A mains power board stands close over an earthed steel floor, and something must insulate the floor from the leads under the board. Lengths are from the floor's front cut edge, widths from its centreline, in mm.

1. The floor is flat to ±51.8 and 237.5 long, up to a rear grille.
2. The board's underside is 4 above the floor. The longest leads end 1.6 above it, at up to 425 V. Bare metal would need 2.5.
3. Standoffs, 4.2 across, stand at ±47 at lengths 6 and 85.5, and at ±45 at 230.5. Three more are at (27, 149), (-14, 131) and (-15.5, 216.5).
4. Nuts, 6.3 across, stand at ±47 at lengths 15.5, 100.5 and 179.5.
5. Standoffs and nuts are already in place when this part is fitted, and it must not move afterwards.
6. Air reaches 65 °C. The material must be flame-retardant.
7. Quantity: 20,000 a year.

With 1.6 mm left under the longest leads, a thick sheet would only crowd them. I use self-adhesive PC V0 film, 0.25 mm thick, cut with a steel-rule die. It sticks to the floor and needs no fixings.

The film is 236 mm long and starts 0.5 mm behind the floor's front edge. Its middle is 85 mm wide, which passes inside the rows of nuts and standoffs along the sides. Where those rows leave room, it widens to 103 mm in three pairs of wings, so that it also covers the floor under leads near the board's edge. The wings end 4 mm short of the neighbouring posts' centres, which clears the nuts by 0.85 mm.

Three 5.5 mm holes drop over the standoffs in the middle, with 0.65 mm of room all round for placing by hand. The corners are rounded so that they do not lift.

The part in CadQuery (millimetres):

```python
"""Base liner. It lies on the floor at z = 0; y = 0 is 41.5 in front of the floor's front cut edge."""

import cadquery as cq

COVER_SCREWS = [(x, y) for x in (-47, 47) for y in (57, 142, 221)]
LINER_T, LINER_W, LINER_Y, LINER_ROOM = 0.25, 103, (42, 278), 4
EDGE_POSTS = [(x, y) for x in (-47, 47) for y in (47.5, 127)]
EARTH_POST = (-15.5, 258)  # earths the floor
INNER_POSTS = [(27, 190.5), (-14, 172.5), EARTH_POST]  # the standoffs in the middle
SOCKET_POSTS = [(-45, 272), (45, 272)]  # the rear pair of standoffs


def both_sides(half):
    """An outline from its right half, listed from the bottom up."""
    return half + [(-x, y) for x, y in reversed(half)]


POSTS, WAIST, LINER_HOLE = sorted({y for _, y in EDGE_POSTS + SOCKET_POSTS + COVER_SCREWS}), 42.5, 5.5
WINGS = [(a + LINER_ROOM, b - LINER_ROOM) for a, b in zip(POSTS, POSTS[1:]) if b - a > 5 * LINER_ROOM]
BASE_LINER = both_sides([(WAIST, LINER_Y[0]), *[(x, y) for a, b in WINGS for x, y in ((WAIST, a), (LINER_W / 2, a), (LINER_W / 2, b), (WAIST, b))],
                         (WAIST, LINER_Y[1])])

liner = (
    cq.Workplane("XY")
    .polyline(BASE_LINER)
    .close()
    .extrude(LINER_T)
    .edges("|Z and (not (<Y or >Y))")  # the wings' corners
    .fillet(1)
    .edges("|Z and (<Y or >Y)")  # the corners at both ends
    .fillet(2)
    .faces(">Z")
    .workplane(origin=(0, 0, 0))
    .pushPoints(INNER_POSTS)
    .hole(LINER_HOLE)
)

result = liner
```
